A ring magnet inside a flowmeter's float has to be shut away from the liquid for good. You design the cover; the float's shoulder is zero, and heights go up.

- Float body: 60.3 mm across at the shoulder, then a 45.4 mm spigot to 30 mm, then a 24.8 mm stem to 102.7 mm. All of it is 316.
- Magnet: 45 mm outside, 25 mm bore, 40 mm long, round the stem on the spigot. Allow 0.2 mm of soft bedding at each end.
- A bush flange will sit on the stem's end, so finish level with it.
- Your part also serves as ballast: 1.3 kg.

Heat from closing the float must not reach the magnet's bedding. Outside pressure reaches 24 bar, in corrosive liquid at up to 100 °C. The yearly number is 2,000.

Ballast and a lifelong seal both point to a thick 316 cup, welded to the float. Bright bar of 60.3 mm matches the shoulder, so the outside needs only a 2 mm chamfer at the top.

The cup is 102.7 mm long. A 45.5 mm pocket, 70.4 mm deep, takes the spigot's 30 mm, the magnet's 40 and the two beds of 0.2. Above it 32.3 mm stays solid around a 25 mm bore for the stem. That block provides much of the weight.

It also sets the distance for the heat. One seal weld runs round the shoulder, 30.2 mm below the magnet, and the other round the stem's end, 32.5 mm above it.

The pocket's wall is 7.4 mm. At 24 bar outside its hoop stress is about 2.4 × 60.3 / (2 × 7.4) = 10 MPa, so it won't squeeze the magnet.

Drilling through, then drilling the pocket flat, leaves two simple bores to make.

The part in OpenSCAD (millimetres):

```openscad
// Float cap. A cup over the magnet, seal-welded to the float's shoulder at z = 0 and to the end of its stem.

$fn = 96;

LENGTH = 514;
RECESS_DEPTH = 19;
EDGE = 1;
SEAM_Z = 286;
THROAT_L = 8;
CONE_L = 77;
CONE_DEPTH = 12;
TRAVEL = 67;  // between the buffers
SCALE_LIFT = 65;  // to the end of the scale at 90 m3/h of water
FLOAT_D = 60.3;
MAGNET = [45, 25, 40];  // ring: outside, bore, length
MAGNET_PLAY = 0.2;  // its bed of silicone
POCKET_D = 45.5;
SPIGOT_L = 30;
BUSH_RIM = 1;
BUFFER_L = 25;
DIAL_Z = 382;
CONE_Z = SEAM_Z - CONE_DEPTH - CONE_L;
REST_Z = CONE_Z + THROAT_L;  // the float's edge, with no flow
UPPER_GUIDE_Z = LENGTH - RECESS_DEPTH;
UPPER_STOP = UPPER_GUIDE_Z - BUFFER_L;
FLOAT_TOP = UPPER_STOP - TRAVEL - BUSH_RIM - REST_Z;
MAGNET_Z = DIAL_Z - SCALE_LIFT / 2 - MAGNET[2] / 2 - REST_Z;  // it passes the follower at half the scale
CAP_Z = MAGNET_Z - MAGNET_PLAY - SPIGOT_L;
CAP_L = FLOAT_TOP - CAP_Z;
POCKET_L = SPIGOT_L + MAGNET[2] + 2 * MAGNET_PLAY;

module cap() {
    rotate_extrude()
        polygon([
            [POCKET_D / 2, 0],
            [FLOAT_D / 2, 0],
            [FLOAT_D / 2, CAP_L - 2 * EDGE],
            [FLOAT_D / 2 - 2 * EDGE, CAP_L],
            [MAGNET[1] / 2, CAP_L],
            [MAGNET[1] / 2, POCKET_L],
            [POCKET_D / 2, POCKET_L]
        ]);
}

cap();
```
